Design the screwed-in holder of a gripper's speed needle. From the body's outer face, inward: a gasket seat of 5.25 mm diameter and 1.2 mm depth, then an M5 × 0.5 thread to 7.3 mm, with air entering from the side beyond 7.4 mm. The needle has an M2.5 × 0.45 stem and a 2.74 mm sealed head, 2.6 mm long, whose outer shoulder lies 3.85 mm deep as set; it moves 0.56 mm further in and must be stopped 2.25 mm further out, even against 0.6 MPa. The head's O-ring, of 0.6 mm cord, lies in a groove of 1.85 mm diameter, 0.6 to 1.4 mm inward of that shoulder. A lock nut bears on the outside. A switch groove begins 4.5 mm to one side of the axis. The yearly need is 20,000.

The M2.5 thread runs from the outer end to 1.6 mm deep, where a 2.8 mm bore begins. The needle goes in from the inner end, and its head meets that step after 2.25 mm, so neither a screwdriver nor the air can drive it out. The air pushes with only 0.6 × 6.2 = 3.7 N.

The spigot is 6.5 mm long: it covers the head's seal at every setting and ends before the air inlet.

Under the shoulder a 4.3 mm neck leaves (5.25 − 4.3) / 2 = 0.475 mm for an O-ring of 0.6 mm cord, a squeeze of 21%.

The hexagon is 6 mm across flats, so its corners stay within 3.5 mm of the axis and clear the groove. Turning C360 brass from hexagon bar gives the spanner flats free, and both threads and the bore are cut in one chucking. Nickel plating finishes it.

The part in CadQuery (millimetres):

```python
"""Needle housing."""

from math import cos, radians, tan
import cadquery as cq

M5_FINE = (5, 0.5, 4.5)
M2_5 = (2.5, 0.45, 2.05)
EDGE = 0.3  # chamfer on the spigot's end
SMALL_EDGE = 0.2
GASKET_SEAT_DEPTH = 1.2
HOUSING_AF, HOUSING_HEX_L = 6, 2.4
HOUSING_SPIGOT_L, HOUSING_NECK_D = 6.5, 4.3
HOUSING_BORE, HOUSING_BORE_Z = 2.8, 1.6


def hexagon(across_flats, z, length):
    """A hexagon whose corners are turned off at 30 degrees on its lower face."""
    flat, corner = across_flats / 2, across_flats / 2 / cos(radians(30))
    face, outside = flat - 0.05, corner + 0.05
    drop = (outside - face) * tan(radians(30))
    turned = (
        cq.Workplane("XZ")
        .polyline([(0, z), (face, z), (outside, z + drop), (outside, z + length), (0, z + length)])
        .close()
        .revolve(360, (0, 0), (0, 1))
    )
    return cq.Workplane("XY", origin=(0, 0, z)).polygon(6, 2 * corner).extrude(length).intersect(turned)


housing = (
    hexagon(HOUSING_AF, -HOUSING_HEX_L, HOUSING_HEX_L)
    .faces(">Z").workplane(origin=(0, 0, 0))
    .circle(HOUSING_NECK_D / 2).extrude(GASKET_SEAT_DEPTH)
    .faces(">Z").workplane(origin=(0, 0, 0))
    .circle(M5_FINE[0] / 2).extrude(HOUSING_SPIGOT_L - GASKET_SEAT_DEPTH)
    .faces(">Z").edges().chamfer(EDGE)
    .faces("<Z").workplane(origin=(0, 0, 0))
    .hole(M2_5[0], HOUSING_HEX_L + HOUSING_BORE_Z)
    .faces(">Z").workplane(origin=(0, 0, 0))
    .cskHole(HOUSING_BORE, HOUSING_BORE + 2 * SMALL_EDGE, 90, HOUSING_SPIGOT_L - HOUSING_BORE_Z)
)

result = housing
```
